This is the top of a drone's plug-in battery, which weighs about 6.5 kg and is carried by it. Datum: centre of the pack, at the underside of the case's rim; y points to the plug.

- Case rim: 196 × 136 mm, 3 mm high, with a tongue 84 mm wide reaching y 142. The case's gate leaves a mark on the rim's edge away from the plug, at x 20. The joint is permanent and tight.
- Inside: electronics to 22 mm high within x ±48; the plug's socket, 68 × 28 mm at y 122, is backed by the lid at 27.5 mm.
- Outside: a catch on the frame stands at x 100, y 23 and hooks 3.5 mm inward at a height of 30.4 mm.
- On top: a handle with M5 screws at x ±55; a 12 mm button at y 48; a snap-in vent for a 25 mm hole at y 86, which bursts at 0.1 bar.

Allow 130 N on the handle for jerks. It is used in the wet, must not feed a fire, and 20,000 are made a year.

Polycarbonate in a flame-retardant grade is tough enough for a pack that gets dropped into place all day, and it can be welded to a case of the same plastic. I mould the lid as a hood 30 mm high, with a 2.5 mm top that backs the socket and side walls of about 2.9 mm.

A step 3 mm high inside the lower edge fits round the case's rim with 0.1 mm of play, which locates the weld. At 0.1 bar the gas lifts the lid with about 320 N, spread over about 780 mm of weld.

The handle would flex a plain 2.5 mm top. Four ribs, 1.5 mm thick and 5 mm deep, cross the lid in pairs on either side of its screws and carry the pull to the side walls. They end 0.5 mm above the electronics.

The top edge is rounded by only 0.5 mm, because the catch reaches only about 3 mm over it. Holes for handle, button and vent are moulded in.

The model, in CadQuery:

```python
"""Battery lid. The underside of the case's rim, the brief's datum, is at z = 38 here."""

import math
import cadquery as cq

COVER_WALL = 2.5
BATTERY_SIZE = (190, 130)
BATTERY_RIM = 38
BATTERY_TOP = 68
PLUG_Y = 122
HANDLE_PITCH = 110
BUTTON_AT = (0, 48)
RELIEF_AT, RELIEF_D = (0, 86), 25
DRAFT = 1


def battery_head(inset, z):
    """The battery's outline at height z, drawn in all round by inset."""
    x, y, tail = BATTERY_SIZE[0] / 2 + 5 - inset, BATTERY_SIZE[1] / 2 + 5 - inset, PLUG_Y + 22 - inset
    neck = 44 - inset
    corner, inner, end = 14 - inset, 8 + inset, 10 - inset
    return (
        cq.Workplane("XY", origin=(0, 0, z))
        .moveTo(x - corner, -y)
        .radiusArc((x, corner - y), -corner)
        .lineTo(x, y - corner)
        .radiusArc((x - corner, y), -corner)
        .lineTo(neck + inner, y)
        .radiusArc((neck, y + inner), inner)
        .lineTo(neck, tail - end)
        .radiusArc((neck - end, tail), -end)
        .lineTo(end - neck, tail)
        .radiusArc((-neck, tail - end), -end)
        .lineTo(-neck, y + inner)
        .radiusArc((-neck - inner, y), inner)
        .lineTo(corner - x, y)
        .radiusArc((-x, y - corner), -corner)
        .lineTo(-x, corner - y)
        .radiusArc((corner - x, -y), -corner)
        .close()
        .val()
    )


def head_block(inset, z0, z1):
    """The battery's outline from z0 to z1, narrowing by the draft."""
    top_inset = inset + (z1 - z0) * math.tan(math.radians(DRAFT))
    return cq.Workplane(obj=cq.Solid.makeLoft([battery_head(inset, z0), battery_head(top_inset, z1)], True))


BATTERY_SEAM, CASE_GATE_X = BATTERY_RIM + 3, 20
HANDLE_SCREWS = [(k * HANDLE_PITCH / 2, 0) for k in (1, -1)]

lid = head_block(0, BATTERY_RIM, BATTERY_TOP).faces(">Z").edges().fillet(0.5)

# step for the weld
lid = lid.cut(head_block(1.9, BATTERY_RIM, BATTERY_SEAM))

# room for the case's gate mark
gate_room = (
    cq.Workplane("XY", origin=(CASE_GATE_X, -BATTERY_SIZE[1] / 2 - 2.7, BATTERY_RIM))
    .sketch()
    .rect(12, 2)
    .vertices()
    .fillet(0.5)
    .finalize()
    .extrude(BATTERY_SEAM - BATTERY_RIM, taper=DRAFT)
)
lid = lid.cut(gate_room)

lid = lid.cut(head_block(2.9, BATTERY_SEAM, BATTERY_TOP - COVER_WALL))

# ribs under the handle
ribs = (
    cq.Workplane("XY", origin=(0, 0, BATTERY_TOP - 2))
    .pushPoints([(x + k * 6.5, 0) for x, _ in HANDLE_SCREWS for k in (1, -1)])
    .rect(1.5, BATTERY_SIZE[1] + 6)
    .extrude(-5.5, taper=DRAFT)
)
lid = lid.union(ribs)

# holes for the handle's screws, the button and the relief
hole_plane = cq.Workplane("XY", origin=(0, 0, BATTERY_TOP - 3))
lid = (
    lid.cut(hole_plane.pushPoints(HANDLE_SCREWS).circle(5.5 / 2).extrude(3))
    .cut(hole_plane.pushPoints([BUTTON_AT]).circle(12.2 / 2).extrude(3))
    .cut(hole_plane.pushPoints([RELIEF_AT]).circle((RELIEF_D + 0.1) / 2).extrude(3, taper=0.5))
)

result = lid
```
